Needed: an outer cover for the gap at a robot's joint, to keep out dust, splashes and fingertips.

It sits on the rim of a plate, 84.6 mm across and 3 mm thick, whose near side is bolted against a face 86 mm across. Beyond the plate a plastic ring of the same diameter fills the gap up to the next face, 7.5 mm from the plate's near side. That face belongs to a housing of up to 88 mm, which may turn at 180°/s while the cover stays with the plate.

- no tools or fasteners to fit it; it must come off for access to the bolts behind
- it must go over the 88 mm housing in one piece, and over the round 86 mm port on the housing's side, which reaches 54 mm from the joint's axis
- little drag on the plastic ring
- traces of gear grease, 0 to 50 °C
- 6,000 a year

A closed rubber band needs no fastener if it grips by its own stretch. It should grip only the plate, though, since pressure on the plastic ring would brake the joint. So the bore has two sizes. Over the first 2.7 mm it is 83.1 mm, stretched 1.8% on the plate's rim. Beyond that it opens to 84.4 mm and only just touches the plastic ring.

The height is 7.2 mm, which leaves 0.15 mm free at each end, so the turning housing doesn't scrub it. Outside it measures 87 mm before stretching. That makes the wall 1.95 mm where it grips and 1.3 mm where it covers.

On the 88 mm housing the tight bore stretches by 6%. To pass the side port as well it must reach 332 mm round, from 261 mm, which is 27%. NBR does that easily, and NBR also stands grease. The stepped bore is why I have it compression moulded and not cut from plain tube.

The part in build123d (millimetres):

```python
"""Large flat ring. Stretched over the flange plate's rim; it bears only lightly on the slide ring."""

import math
from build123d import *

RATIO, GEAR_EFFICIENCY, LIP_DRAG = 100, 0.7, 0.03  # drag of a seal: N for each mm of its lip
HOTTEST_AIR, RATED_AIR, HOTTEST_WINDING = 50, 25, 130
WARM_SHARE = math.sqrt((HOTTEST_WINDING - HOTTEST_AIR) / (HOTTEST_WINDING - RATED_AIR))  # of a motor's torque, in the hottest air
SUPPLY_VOLTS = 48
SPIGOT_H = 6
FLANGE_SCREW_SEAT = 1.5
RUBBER_T = 1.2
RUBBER_STRETCH = 0.021
RUBBER_UNDER = 1.5
RING_PLAY = 0.15
SEAL_W = 3
LIP_T = 1.3
WAVE_GAP = 0.7
CUP_NOSE_H = 7
STEM_STEP = 0.25
STEM_BEARING_SEAT = 3.5
PLATE_SEAT = 3
SHIM_T = 0.5
CLUTCH_GAP = 1.8
DRIVE_PLATE_T = 0.8
FACING_T = 0.5
STAR_T = 1.5
FLAT_START = 0.3
DISC_HUB = 3
LONG_POST = 13
SHORT_POST = 5
BOARD_T = 1.6
COVER_T = 2
CAP_BOSS_H = 7.4
POWER_NETS, BUS_NETS, MOTOR_NETS = [f"+{SUPPLY_VOLTS}V", "GND"], ["RS485_A", "RS485_B"], ["PHASE_U", "PHASE_V", "PHASE_W"]
FUSED_NETS = [POWER_NETS[0] + "_FUSE", "GND"]


def polar(r, angle):
    return r * math.cos(math.radians(angle)), r * math.sin(math.radians(angle))


class Sizes:
    def __init__(self, **sizes):
        vars(self).update(sizes)


def joint_size(**sizes):
    """One size of joint. Heights count from the output face toward the cap; the side port points along +x."""
    j = Sizes(**sizes)
    j.plate_d = j.ring - 2 * RUBBER_T
    j.rubber_bore, j.rubber_grip = round(j.plate_d - min(j.plate_d * RUBBER_STRETCH, RUBBER_UNDER), 1), j.plate_t - 2 * RING_PLAY
    if j.cup:  # flat cup gear: the circular spline lies on the housing and the flexspline carries the output
        j.cross_z, j.flex_z = j.hub_t, j.hub_t + j.cross_w
        j.seat = j.flex_z + j.cup
        j.ratio, j.cam_z, j.gear_screw_z, j.hub_screw_z = -RATIO, j.seat - j.spline_w - 1, j.cross_z + CUP_NOSE_H, -SPIGOT_H
    else:  # hat gear: the flexspline's brim lies on the housing and the circular spline carries the output
        j.cross_z = j.hub_t + j.spline_w
        j.flex_z = j.cross_z + 0.5 + j.cross_w
        j.seat = j.flex_z + j.brim
        j.ratio, j.cam_z, j.gear_screw_z, j.hub_screw_z = RATIO + 1, j.hub_t + 0.5, j.cross_z + 0.5, FLANGE_SCREW_SEAT
    j.front_z = j.seat + SEAL_W + LIP_T + WAVE_GAP
    j.floor = j.front_z + j.bearing_w
    j.stack_z = j.floor - j.sink + 1 + j.winding
    j.deck = j.stack_z + j.stack + PLATE_SEAT
    j.trough = j.winding + 1 - PLATE_SEAT
    j.brake_z = j.deck + j.bearing_w
    j.plate_top = j.brake_z + 1
    j.flats_z = j.brake_z + FLAT_START
    j.star_z = j.flats_z + DRIVE_PLATE_T + FACING_T
    j.spring_z = j.star_z + STAR_T + FACING_T + DRIVE_PLATE_T
    j.clip_z = j.spring_z + CLUTCH_GAP + SHIM_T
    j.disc_z = j.brake_z + 8.1
    j.shaft_top = j.disc_z + DISC_HUB
    j.stem_z = j.shaft_top - STEM_BEARING_SEAT
    j.board_z = j.plate_top + LONG_POST
    j.cover_z = j.board_z + BOARD_T + j.cover_post
    j.boss_z = j.cover_z + COVER_T + SHORT_POST
    j.top = j.boss_z + CAP_BOSS_H
    j.stem, j.tube = j.stem_bearing[0], j.stem_bearing[0] + 2 * STEM_STEP
    j.cam_bore, j.tip_d, j.shaft_bore = j.journal - 1, j.journal - 2, j.stem_bearing[1] - 1.5
    j.seal_drag = sum(LIP_DRAG * math.pi * d * d / 2000 for d in (j.journal, 0 if j.cup else j.tip_d))
    j.rated = math.floor(10 * min((j.motor_nm * WARM_SHARE - j.seal_drag) * abs(j.ratio) * GEAR_EFFICIENCY, j.gear_nm)) / 10
    j.star_r = j.pin_r + 1.3
    j.head_r = j.star_r + 4
    j.flat_x = j.stator / 2 + 2.5
    j.board_r = j.post_r + 3.9
    j.reader_r = j.stem / 2 + 3.4
    j.tie_posts = [(j.flat_x - 2.7, j.tie_y)] if j.port_tie else []
    j.rim_plane = Plane(Pos(0, 0, j.rim) * Rot(0, -j.slope, 0))
    j.port_place = Location(Plane((j.port, 0, j.out), (0, 0, 1), (1, 0, 0)))
    # Headers of the drive board: a row along the flat, and the rest round the cover plate.
    row = lambda y: (j.flat_x - j.plug_inset, y, -90)
    rim = lambda angle: (*polar(j.cover_d / 2 + 7.5, angle), angle - 90)
    j.plugs = {"centre power": Sizes(series=j.series, nets=POWER_NETS, at=rim(210)), "centre bus": Sizes(series="PH", nets=BUS_NETS, at=rim(271)),
               "port power": Sizes(series=j.series, nets=POWER_NETS, at=row(j.plug_row[1])), "port bus": Sizes(series="PH", nets=BUS_NETS, at=row(j.plug_row[2])),
               "motor": Sizes(series=j.series, nets=MOTOR_NETS, at=row(j.plug_row[0])), "brake": Sizes(series="PicoBlade", nets=[POWER_NETS[0], "BRAKE"], at=rim(155)),
               "thermistor": Sizes(series="ZH", nets=["WINDING", "GND"], at=row(j.plug_row[3]))}
    if j.fused:
        j.plugs[j.fused].nets, j.plugs[j.fused].series = FUSED_NETS, "EH"  # a series of its own, so that the inlet can't be plugged in past the fuse
    return j


LARGE = joint_size(
    name="Large", d=88, out=65.85, port=54, port_d=86, ring=87, gap=7.5, rim=95, slope=20.5, lean=2.5, post_r=35.8,
    inner=82, plate_t=3, pilot=64, bolt=4, bolts=10, bolt_pcd=74, bolt_l=12, keyhole=8.6, twist=12,
    gear="high-torque hat unit 17", gear_d=80, gear_pcd=74, gear_screw=3, gear_screws=12, gear_screw_l=25, race=63, cross_w=17, brim=3, cup=0,
    hub_t=8, hub_d=60, hub_pcd=54, hub_screw=3, hub_screws=12, hub_screw_l=20, spline_w=6.5, teeth_d=43.2, orings=(46, 66),
    stator=60, stack=16, winding=4, sink=3, air_gap_d=42, magnet_bore=33, bearing=6804, journal=20, bearing_d=32, bearing_w=7, race_d=23.8,
    wave_bore=26.5, waves=4, wave_free=1.8, wave_n=120,
    stem_bearing=(10, 15, 4), clip_t=1.2, clip_groove=19, shim_d=28, facing_d=27, clutch_n=100, pin_r=27, disc=36, cover_post=LONG_POST, cover_d=42,
    series="VH", plug_inset=5.2, plug_row=(-9.5, 1.7, 10, 16.5), tie_y=14, fused=None, port_tie=True, mount_r=18,
    motor_nm=0.76, motor_amps=4.5, gear_nm=51, peak=56, speed=180, gear_grams=630, motor_grams=270)
UP = (Align.CENTER, Align.CENTER, Align.MIN)


def make_ring(inside, outside, height):
    with BuildPart() as ring:
        Cylinder(outside / 2, height, align=UP)
        Hole(inside / 2)
    return ring.part


j = LARGE

with BuildPart() as ring:
    add(make_ring(j.rubber_bore, j.ring, j.gap - 2 * RING_PLAY))
    with Locations((0, 0, j.rubber_grip)):
        Cylinder(j.plate_d / 2 - 0.1, j.gap, align=UP, mode=Mode.SUBTRACT)

result = ring.part
```
